We need 5,000 lower covers a year for the pull-off head of a vacuum gauge, to cover the lower part of its ring magnets and give the hand a hold for a pull of up to 50 N. Heights count from the vacuum flange: a pipe clamp reaches 11 mm, a 41 mm collar lies from 13 to 18 mm, a 57.5 mm pole washer starts at 20.5 mm, and a trim ring sits at 51 mm, its 2 mm lip 60.6 mm across with four 4.5 mm bulges on the diagonals. M2 rods on a 36.5 mm circle, also on the diagonals, clamp collar and washer together; just under the washer lies a square spring of 1.5 mm wire, 33 mm across, whose sides each spread 0.4 mm as a 30.8 mm ridge passes. Keep within an 85 mm circle, IP40 and 5 to 60 °C, for tools that open straight.

A cup moulded in PC-ABS V0 does this without the heavy machining of a metal cover. It starts at 14 mm, 3 mm above the clamp, and the collar shows by 1 mm below it.

The floor is 2.5 mm thick and fills the space between collar and washer, so the tie rods clamp it. A pocket 1.6 mm deep in its upper side holds the spring, with 0.75 mm beside each flat for the 0.4 mm of spread. Only 0.9 mm of plastic remains below, but the collar backs it when the spring presses down during a pull. The 31.4 mm opening clears the ridge.

Four flutes carry on from the trim ring's bulges and fade out over 28 mm. They give grip and bring the width to 74 mm, inside the 85 mm circle. The inside follows them, so the wall stays near 2 mm.

The sides taper by 1.5° and the flutes are highest at the rim, so core and cavity part in a straight line.

The model, in build123d:

```python
"""Magnet housing, built upside down: z = 0 is the rim, 51 mm above the vacuum flange, and +z points down to the flange."""

import math
from functools import cache
from build123d import *

RIDGE_D = 30.8
KEY_PLAY = 0.2
M2_CLEAR = 2.2
CUP_D = 65
CUP_Z = 14
BASE_H = 37
WALL = 2
DRAFT = 1
BAND_Z = CUP_Z + BASE_H
FLUTE_RISE, FLUTE_ANGLE = 4.5, 21
BASE_FORM = dict(height=BASE_H, taper=1.5, flute=28, edge=6)
LIP_PLAY = 0.2
ROOT_R = 0.5
COLLAR_D = 41
COLLAR_Z = 13
COLLAR_T = 5
TIE_CIRCLE = 36.5
FLOOR_T, SPRING_ROOM, SPRING_POCKET = 2.5, 1.5, 1.6
WIRE_D = 1.5
SPRING_BEND_R = 10
BITE = 0.4
WASHER_Z = COLLAR_Z + COLLAR_T + FLOOR_T
SPRING_R = RIDGE_D / 2 - BITE + WIRE_D / 2
MOUTH_D = RIDGE_D + KEY_PLAY


def tan(angle):
    return math.tan(math.radians(angle))


def polar(radius, angle):
    return radius * math.cos(math.radians(angle)), radius * math.sin(math.radians(angle))


DIAGONALS = (45, 135, 225, 315)
TIES = [polar(TIE_CIRCLE / 2, a) for a in DIAGONALS]


def fluted(radius, along=0):
    """A circle with four raised flutes on the diagonals; along runs from 0 at the band to 1 at their tips."""
    fade = max(1 - along**2, 0)
    rise, half = FLUTE_RISE * fade**1.2, FLUTE_ANGLE * (0.4 + 0.6 * fade)
    points = [polar(radius + rise * math.cos(min(abs(a % 90 - 45) / half, 1) * math.pi / 2) ** 2, a) for a in range(0, 360, 5)]
    return Face(Wire([Edge.make_spline(points, periodic=True, parameters=list(range(len(points) + 1)))])).rotate(Axis.Z, 90)


@cache
def cup_form(height, taper, flute, edge, inset=0):
    levels = [(height - inset) * k / 12 for k in range(13)]
    with BuildPart() as form:
        loft([Pos(Z=z) * fluted(CUP_D / 2 - inset - z * tan(taper), z / flute) for z in levels])
        fillet(form.edges().group_by(Axis.Z)[-1], edge - inset)
    return form.part


COLLAR_SEAT = COLLAR_Z + COLLAR_T - CUP_Z


def magnet_housing_outside():
    with BuildPart() as outside:
        add(cup_form(**BASE_FORM))
        with BuildSketch(Plane.XY.offset(BASE_H)):
            Circle(COLLAR_D / 2 + LIP_PLAY)
        extrude(amount=-COLLAR_SEAT, taper=DRAFT, mode=Mode.SUBTRACT)
        with BuildSketch(Plane.XY.offset(BASE_H - COLLAR_SEAT)):
            Circle(MOUTH_D / 2 + LIP_PLAY)
            with Locations(*TIES):
                Circle(M2_CLEAR / 2)
        extrude(amount=SPRING_POCKET - FLOOR_T, mode=Mode.SUBTRACT)
    return outside.part


def magnet_housing_room():
    with BuildPart() as room:
        add(cup_form(**BASE_FORM, inset=WALL))
        with BuildSketch(Plane.XY.offset(BASE_H)):  # raised floor under the magnets
            Circle(COLLAR_D / 2 + LIP_PLAY + WALL)
        extrude(amount=-COLLAR_SEAT - FLOOR_T, taper=DRAFT, mode=Mode.SUBTRACT)
        fillet(room.edges(Select.LAST).filter_by(GeomType.CIRCLE), ROOT_R)
        with BuildSketch(Plane.XY.offset(BAND_Z - WASHER_Z)):  # pocket for the spring, notches for the tie rods
            side = 2 * (SPRING_R + SPRING_ROOM)
            RectangleRounded(side, side, SPRING_BEND_R + SPRING_ROOM, rotation=45)
            with PolarLocations(TIE_CIRCLE / 2 - 1, 4, 45):
                SlotCenterToCenter(2, M2_CLEAR)
        extrude(amount=SPRING_POCKET)
    return room.part


with BuildPart() as cup:
    add(magnet_housing_outside())
    add(magnet_housing_room(), mode=Mode.SUBTRACT)

result = cup.part
```
